Between the two side channels on which a switchboard cabinet stands, a gap of 787.4 mm is left along the floor at the front, and the same at the rear; this piece fills it, 2000 times a year. Taking the cabinet's front face, its centreline and the floor as datum, a cross rail lies on top of it at 38.1 mm height, with its foot from 21.5 to 59.6 mm behind the face and M6 screws coming down 44 mm behind it, 152.4 mm either side of the centreline. The corner posts carry the cabinet's weight into the side channels, so little load arrives here, but no opening may be wider than 12 mm; the room is dry and indoors.

This is a closing piece that also gives the cross rail a seat along its middle. A channel bent from 3 mm S235 gives both: the 38.1 mm web closes the front, the 63.5 mm top takes the whole of the rail's foot, which ends at 59.6 mm, and a 38.1 mm foot stands on the floor.

It is 786 mm long, which leaves 0.7 mm at each end. That is enough to drop it in between the side channels and far below the 12 mm limit. The ends butt against those channels and are hidden by them, so they are cut square, with no flaps to fold.

Two M6 holes are tapped straight into the top. The 3 mm sheet gives three turns of thread, ample for holding the piece to the rail, and nobody has to hold a nut under a channel 38 mm high. The blank is punched and tapped flat, bent, then powder coated with the threads masked.

The model, in CadQuery:

```python
"""Front base."""

import cadquery as cq

PITCH = 38.1
WIDTH = 24 * PITCH
BASE_H, BASE_W, BASE_T = PITCH, 63.5, 3
SIDE_X = WIDTH / 2
SCREW_D = 6
RAIL_FOOT_Y = 44
BASE_SCREW_XS = (-402, -152.4, 152.4, 402)
BASE_FOOT = PITCH
BEND_R = 2 * BASE_T  # outside radius; the inside radius is BASE_T

base = (
    cq.Workplane("YZ")
    # outer face, from the top flange down to the foot
    .moveTo(BASE_W, BASE_H)
    .lineTo(BEND_R, BASE_H)
    .tangentArcPoint((0, BASE_H - BEND_R), relative=False)
    .lineTo(0, BEND_R)
    .tangentArcPoint((BEND_R, 0), relative=False)
    .lineTo(BASE_FOOT, 0)
    # inner face, back up to the top flange
    .lineTo(BASE_FOOT, BASE_T)
    .lineTo(BEND_R, BASE_T)
    .tangentArcPoint((BASE_T, BEND_R), relative=False)
    .lineTo(BASE_T, BASE_H - BEND_R)
    .tangentArcPoint((BEND_R, BASE_H - BASE_T), relative=False)
    .lineTo(BASE_W, BASE_H - BASE_T)
    .close()
    .extrude(SIDE_X - BASE_W - 0.7, both=True)
)

screw_holes = (
    cq.Workplane("XY", origin=(0, 0, BASE_H))
    .pushPoints([(x, RAIL_FOOT_Y) for x in BASE_SCREW_XS[1:3]])
    .circle(SCREW_D / 2)
    .extrude(BASE_T, both=True)
)

result = base.cut(screw_holes)
```
